- One sits at each end of a magnet rotor. The rotor is balanced by drilling these rings.
- Datum: the shaft axis and the end face of the rotor core.
- Shaft seat: 30 h6, steel. The ring must stay tight from -20 to 110 °C at 3,000 rpm.
- The magnets end flush with the core, at 39 mm outer radius. A wound glass band over them runs on past the core's end and needs 5 mm of support there.
- The stator's bore is 40 mm in radius; the band takes 0.35 mm of the gap.
- Room along the shaft: at the rear its seat ends 8 mm past the core. At the front the ring also spaces the core off a shaft shoulder, which is cut to suit the ring.
- It must not short the magnets' field at their ends.
- 10,000 a year.

Steel would carry flux from magnet to magnet round their ends, so the ring is aluminium, 6061-T6, which also drills cleanly. It's a plain disc, turned and parted off from bar, then faced on the side that meets the core.

The outside is 78 mm, level with the magnets' crowns, so the band passes over without a step. At 6 mm thick it gives the band its 5 mm of support and leaves depth for balancing holes near the rim, where each gram counts most.

The bore is 29.92 mm. Aluminium outgrows the steel shaft by about 0.03 mm between 20 and 110 °C, so of the nominal 0.08 mm of interference some 0.05 remains hot. A shaft at the low end of h6 takes another 0.013 mm, so the bore must be held to 0/+0.02 mm; at least 0.01 mm then remains. Chamfers of 0.5 mm at both ends of the bore lead it on when it's heated and shrunk into place.

The part in OpenSCAD (millimetres):

```openscad
// Balance ring. Its rim takes the balancing holes.

$fn = 192;

lead = 0.5;  // chamfer at both ends of the bore, and on the rim's end away from the core
rotor_core_d = 70;
magnet_t = 4;
rotor_d = rotor_core_d + 2 * magnet_t;
ring_t = 6;
ring_press = 0.08;
core_seat_d = 30;

bore = (core_seat_d - ring_press) / 2;
r = rotor_d / 2;

// (radius, z) corners of a round piece, to be revolved about z.
module half_section() {
    polygon([
        [bore + lead, 0],
        [r, 0],
        [r, ring_t - lead],
        [r - lead, ring_t],
        [bore + lead, ring_t],
        [bore, ring_t - lead],
        [bore, lead]
    ]);
}

rotate_extrude() half_section();
```
